A tracked robot's welded aluminium hull, 730 x 270 mm outside, needs a flat frame round its open top to carry gasketed decks. Datum: hull middle, x forward, y left.

Openings:
- battery pack: x -349.5 to -167.5, 141.5 wide, front corners cut 14 mm, 1.5 mm play
- boards: x -136 to 67, 224 wide
- turret drive: x 103 to 347, 224 wide
- finger access, for tying the cables under the frame: x -290 to -180, y 85 to 110, both sides

M5 screws from above:
- x -280 to 320 every 100, y ±122.3
- x -143.5, 76, 94, 356, y ±30 and ±90
- (-356.5, -92), (-159, ±92), (-356.5, 0), (-159.5, 0), (-340, -122), (-304, -122)

M6: (-356, 102), (-322, 102).

An arm tips the front deck with 175 N m. Outdoors; 80 a year.

The frame has to weld to an aluminium hull and hold 39 screws without inserts. I cut it from 9.53 mm 5052 plate, which welds well and gives an M5 thread nearly two diameters of depth. The arm's 175 N m loads the front deck's eight end screws most when it tips sideways: the outer ones carry 175 x 0.09 / (4 x 0.09² + 4 x 0.03²) = 438 N, which is little for such a thread.

The outline follows the hull. The battery opening is the pack's keyed shape grown by 1.5 mm, so a pack turned round will not enter. The other openings have 6 mm corners. Between them stay cross beams of 30 and 36 mm, which tie the long sides together and take the screws at the deck seams.

Laser cutting gives the profile in one pass. The holes are drilled in a jig and tapped, and the coating goes on after welding.

CAD program (OpenSCAD, mm):

```openscad
// Rim. Welded on top of the hull; the decks are screwed to it.

$fn = 96;

function across(width, middle = 0) = [middle - width / 2, middle + width / 2];

BOTH = [-1, 1];
HULL_X = 365;
HULL_Y = 135;
RIM_T = 9.53;
BAY_GAP = 1.5;  // round the battery pack
BOARD_BAY = [[-136, 67], across(224)];
TURRET_BAY = [[103, 347], across(224)];
RIM_WINDOWS = [for (s = BOTH) [[-290, -180], across(25, s * 97.5)]];
RAIL_Y = HULL_Y - 12.7;
RAIL_SCREWS = [for (s = BOTH, k = [0:6]) [-280 + 100 * k, s * RAIL_Y]];
REAR_DECK_SCREWS = [[-356.5, -92], [-159, -92], [-159, 92]];
DECK_ROW = [-90, -30, 30, 90];
HATCH_SCREWS = [for (x = [-143.5, 76], y = DECK_ROW) [x, y]];
TURRET_DECK_SCREWS = [for (x = [94, 356], y = DECK_ROW) [x, y]];
PACK_X = [-349.5, -167.5];
PACK_W = 141.5;
PACK_KEY = 14;
PACK_R = 4;
PACK_THUMB_SCREWS = [[-356.5, 0], [-159.5, 0]];
MAST_AT = [-350, 102];
FOOT_SCREWS = [for (x = [-6, 28]) MAST_AT + [x, 0]];
POST_AT = [-322, -122];
POST_SCREWS = [for (s = BOTH) POST_AT + [s * 18, 0]];

// A rounded rectangle between two pairs of limits.
module patch(xs, ys, radius) {
    translate([xs[0] + radius, ys[0] + radius])
        offset(r = radius)
            square([xs[1] - xs[0] - 2 * radius, ys[1] - ys[0] - 2 * radius]);
}

module drill(points, d) {
    for (p = points)
        translate(p) circle(d = d);
}

// The pack's keyed section, so much larger all round.
module pack_outline(grow = 0) {
    rear = PACK_X[0];
    front = PACK_X[1];
    half = PACK_W / 2;
    offset(r = PACK_R + grow)
        offset(delta = -PACK_R)
            polygon([
                [rear, -half],
                [front - PACK_KEY, -half],
                [front, -half + PACK_KEY],
                [front, half - PACK_KEY],
                [front - PACK_KEY, half],
                [rear, half]
            ]);
}

module rim_outline(bay_gap) {
    difference() {
        square([2 * HULL_X, 2 * HULL_Y], center = true);
        pack_outline(bay_gap);
        for (bay = concat([BOARD_BAY, TURRET_BAY], RIM_WINDOWS))
            patch(bay[0], bay[1], 6);
    }
}

// The holes of the screws that go down into the rim.
module deck_holes() {
    drill(concat(RAIL_SCREWS, REAR_DECK_SCREWS, HATCH_SCREWS, TURRET_DECK_SCREWS,
                 PACK_THUMB_SCREWS, POST_SCREWS), 5);
    drill(FOOT_SCREWS, 6);
}

module rim() {
    linear_extrude(height = RIM_T)
        difference() {
            rim_outline(BAY_GAP);
            deck_holes();  // tapped
        }
}

rim();
```
